At the top of a slewing column, a pair of these parts carries the pivot of a boom on a 25 mm pin, 60.5 mm above a steel cap disc of 136.7 mm diameter. Each holds a pressed-in bronze bush, 32 mm outside and 12.5 mm long, whose flange bears on the part's outer face, 29 mm from the middle plane, while a cable grommet 30 mm wide comes up between the two. The boom presses down with about 5.5 kN on each, and if its tip catches during a slew, 1.5 kN m about the vertical becomes opposite fore-and-aft forces of 33 kN at the bushes; 600 a year, outdoors in salt spray.

The catch during a slew governs the shape. It pushes each eye fore or aft with 33 kN, 60.5 mm above the weld. I therefore spread the foot to 104 mm: 33,000 × 60.5 / 22,900 is about 87 MPa, which S355 takes easily. The downward load adds little.

Thickness is squeezed between grommet and bush flange. From 15 to 29 mm there is room for 14 mm, and 12.7 mm plate leaves 1.3 mm beside the grommet and holds the full length of the bush.

The eye has a 32 mm radius, so 16 mm of metal surrounds the bore. Tangents run from it down to the foot, whose corners stay inside the cap disc and leave an edge to weld on. The 1.3 mm beside the grommet has no room for a bead, so the foot is welded with an 8 mm fillet along its outer face and across both ends only. That leaves the seam along the inner face open to salt spray, so after priming it is filled with paintable sealant, wiped flush to keep clear of the grommet. In a catch that weld carries about 640 N/mm from bending and 255 N/mm from shear, together 690 N/mm, or some 120 MPa on its 5.7 mm throat, which it can bear.

The outline is laser-cut. Both 32 mm bores are finished in one line after welding, because one stiff pin passes through both bushes and would bind if the lugs had pulled out of line.

CAD program (CadQuery, mm):

```python
"""Column lug, drawn lying flat: the origin is on the pin's axis at the inner face, y points up and z outward."""

import math
import cadquery as cq

T10 = 9.53
T12 = 12.7
BUSH_D = 32
LEAD_IN = 0.5
COLUMN_H = 754
PIVOT_H = 824


def polar(r, angle):
    return r * math.cos(math.radians(angle)), r * math.sin(math.radians(angle))


def eye_outline(foot_a, foot_b, r, plane="XY"):
    """A lug: a round end of radius r about the origin, with tangents to two foot points (counter-clockwise)."""
    touch = [polar(r, math.degrees(math.atan2(p[1], p[0]) + s * math.acos(r / math.hypot(*p)))) for p, s in ((foot_b, 1), (foot_a, -1))]
    return (
        cq.Workplane(plane)
        .moveTo(*touch[1])
        .lineTo(*foot_a)
        .lineTo(*foot_b)
        .lineTo(*touch[0])
        .tangentArcPoint(touch[1], relative=False)
        .close()
    )


drop = COLUMN_H + T10 - PIVOT_H
result = (
    eye_outline((-52, drop), (52, drop), 32)
    .extrude(T12)
    .faces(">Z")
    .workplane(origin=(0, 0, T12))
    .hole(BUSH_D)
    .faces(">Z")
    .edges(cq.selectors.RadiusNthSelector(0))
    .chamfer(LEAD_IN)
)
```
